Inside a key-locking window handle, this part carries the lever's bearing and stops the lever when it is locked. Heights z are from the sash, angles from the horizontal through the spindle axis.

- Lies in a base pocket of 63.3 x 26.9 mm with round ends, z 7 to 10. At y ±21.5 the pocket has 9.3 mm bores, 2.2 mm deep, to take torque.
- M5 countersunk screws (90°, 9.3 mm heads) clamp it there, flush.
- 3.5 mm studs at (-9, 18) and (9, -18) are peened to 5 mm heads.
- Holds a bush of 16 mm outside, z 6 to 18, with a 22 mm flange below z 7 and a 1 mm radius in the corner between them.
- The lock's four dogs, 38° wide at 40, 140, 220 and 320°, radius 8.1 to 10 mm, come down to z 14.6. Their lowest 0.4 mm is bevelled; their body starts at z 18.3.
- A cover with a 20.2 mm hole slides round it up to z 13.4.
- Must survive 100 Nm on the dogs, and 600 N pulling the lever off, 50 mm from the axis.

Yearly need: 200,000.

Each dog brings 100 / (4 x 0.009) = 2.8 kN onto about 1.8 x 2.1 mm, or 730 MPa. That calls for tough steel: 42CrMo4 at 38 HRC. Metal injection moulding forms plate, sleeve, notches and collars in one piece; pressed sinter would be too brittle, and milling too slow for 200,000.

The sleeve is 20 mm outside and 16 inside, up to z 17.1, so the dogs stand 2.5 mm deep. Its notches are 39.6° wide, 0.8° of play a side. They go down to z 14.0 and have R1 roots that start below the dogs' bearing faces. The cover's guide stays under them, on a plain cylinder.

Two 9 mm collars, 2 mm high, take the torque into the base at 2.3 kN each. The 10.4 mm countersinks let the screw heads bear directly on the steel, so a pull on the lever reaches the screws without passing through the base. The bore is ground for the bush. Its 1.2 mm chamfer clears the 1 mm radius in the flange's corner; one of 0.7 mm would overlap it by 0.05 mm and could hold the flange off the plate. At the full load the teeth will yield a little; this needs a test.

The model, in CadQuery:

```python
"""Plate."""

from math import radians, tan
import cadquery as cq

SCREW_PITCH = 43
SCREW_HOLE = 5.4
SCREW_SINK = 10.4
SCREWS = [(0, side * SCREW_PITCH / 2) for side in (1, -1)]
STEEL_DRAFT = 0.25
BASE_H = 10
PLATE_L = 63
PLATE_W = 26.6
PLATE_T = 3
SLEEVE_D, SLEEVE_TOP, COLLAR_D, COLLAR_H = 20, 17.1, 9, 2  # the collars pass the locked torque to the base
STUD_HOLE = 4
STUD_HEAD = 5
STUDS = [(-9, 18), (9, -18)]
PLATE_Z = BASE_H - PLATE_T
BUSH_BORE = 14
BUSH_D = 16
BORE_CHAMFER = 1.2  # clears the 1 mm radius in the corner of the bush's flange
RING_D = 24
DOG_AT, DOG_ANGLE, DOG_PLAY = 40, 38, 1.6  # degrees
DOG_IN = 2.5
DOG_LEAD = 0.4
ROOT_R = 1
NOTCH_Z = SLEEVE_TOP - DOG_IN + DOG_LEAD - ROOT_R


def lean(height, angle):
    return height * tan(radians(angle))


def dog_sectors(angle, outer, height):
    """They match their notches every half turn: shut and tilted."""
    wedge = (
        cq.Workplane("XY")
        .polyline([(0, 0), (outer, -lean(outer, angle / 2)), (outer, lean(outer, angle / 2))])
        .close()
        .extrude(height)
    )
    sector = (
        cq.Workplane("XY")
        .circle(outer / 2)
        .circle(BUSH_BORE / 2)
        .extrude(height)
        .intersect(wedge)
        .rotate((0, 0, 0), (0, 0, 1), DOG_AT)
    )
    pair = sector.union(sector.rotate((0, 0, 0), (0, 0, 1), 180))
    return pair.union(pair.mirror("YZ"))


stock = 0

# Carries the lever and takes its locked torque; the screws' heads bear on it
sleeve = (
    cq.Workplane("XY", origin=(0, 0, BASE_H))
    .circle(SLEEVE_D / 2)
    .extrude(SLEEVE_TOP - BASE_H, taper=STEEL_DRAFT)
)
notches = dog_sectors(DOG_ANGLE + DOG_PLAY, RING_D, SLEEVE_TOP - NOTCH_Z).translate((0, 0, NOTCH_Z))
collars = (
    cq.Workplane("XY", origin=(0, 0, PLATE_Z))
    .pushPoints(SCREWS)
    .circle(COLLAR_D / 2)
    .extrude(-COLLAR_H)
)

plate = (
    cq.Workplane("XY", origin=(0, 0, PLATE_Z))
    .slot2D(PLATE_L, PLATE_W, 90)
    .extrude(PLATE_T)
    .union(sleeve)
    .cut(notches)
    .faces("<Z")
    .workplane(origin=(0, 0, 0))
    .cskHole(BUSH_D - 2 * stock, BUSH_D + 2 * BORE_CHAMFER, 90)
    .edges("%LINE")
    .edges(cq.selectors.BoxSelector((-RING_D, -RING_D, NOTCH_Z - 0.01), (RING_D, RING_D, NOTCH_Z + 0.01)))
    .fillet(ROOT_R)
    .union(collars)
)
for places, hole, sink in ((SCREWS, SCREW_HOLE, SCREW_SINK), (STUDS, STUD_HOLE, STUD_HEAD)):
    plate = (
        plate.copyWorkplane(cq.Workplane("XY", origin=(0, 0, BASE_H)))
        .pushPoints(places)
        .cskHole(hole, sink, 90)
    )

result = plate
```
